This is an end length of one of the two outer chords in a 7.5 m truss that carries a washing carriage up a condenser. Measured from its outer end, the next chord length butts against it at 2,084 mm. An 8 mm end plate lies on its outer side with 9 mm holes on the centre line at 27 and 128 mm. Frame plates 5 mm thick do the same at 456, 694 and 1,965 mm. The holes' positions may shift by a few millimetres at assembly. The butt joint must be bridged inside the chord's outline, because a frame plate covers it. Between frames the chord bends with about 50 N m. It lives outdoors in spray, and 100 are needed a year.

Plates that may shift at assembly suit a slot better than drilled holes. I use a 40 x 40 mm extrusion in 6063 with an 8 mm slot along each face, sawn to 2,084 mm and anodised. M8 slot nuts then reach every plate position, and the chord needs no drilling at all.

The slot's lips are 4.5 mm thick. Behind them the chamber is 20 mm wide, which leaves room for flat splice bars that run across the butt joint without standing proud under the frame plate. Corner cavities and a 6.8 mm core hole take out metal near the corners and the middle.

The section modulus is about 5,300 mm³, so 50 N m gives 50,000 / 5,300 = 9 MPa. Strength is no issue here. The size comes from the slots and the room for the joint.

The part in CadQuery (millimetres):

```python
"""Short chord."""

import cadquery as cq

LENGTH = 7500
CHORD = 40
SLOT, SLOT_LIP, SLOT_DEEP, CORE = 8, 4.5, 12.2, 6.8  # slot 8, for M8 slot nuts
REEDS, REED = (10, 15), (1.2, 0.4)  # fine grooves on both sides of each slot: distances from its middle; width and depth
LOWER_START, UPPER_START, BAYS = 12, 420, 3  # each chord is spliced from three lengths
LONG_L = (LENGTH - 2 * LOWER_START) / BAYS
SPLICE_ZS = [LOWER_START + k * LONG_L for k in range(1, BAYS)]  # a frame bridges each splice
SHORT_L = SPLICE_ZS[0] - UPPER_START


def chord_section():
    """Outline of the slotted profile."""
    a, lip, floor = CHORD / 2, CHORD / 2 - SLOT_LIP, CHORD / 2 - SLOT_DEEP
    reeds = [corner for y in REEDS[::-1] for corner in ((a, y + REED[0] / 2), (a - REED[1], y), (a, y - REED[0] / 2))]
    half = [*reeds, (a, SLOT / 2), (lip, SLOT / 2), (lip, 10), (12, 10), (floor, 5.5)]
    quarter = [(x, -y) for x, y in half] + half[::-1] + [(a, a)]
    rim = []
    for _ in range(4):
        rim += quarter
        quarter = [(-y, x) for x, y in quarter]
    return rim


length = SHORT_L

profile = (
    cq.Workplane("XY")
    .polyline(chord_section())
    .close()
    .moveTo(0, 0)
    .circle(CORE / 2)
    .rarray(30, 30, 2, 2)
    .rect(6, 6)
    .extrude(length)
    .edges("|Z and (>X or <X) and (>Y or <Y)")
    .fillet(3)
)

result = profile
```
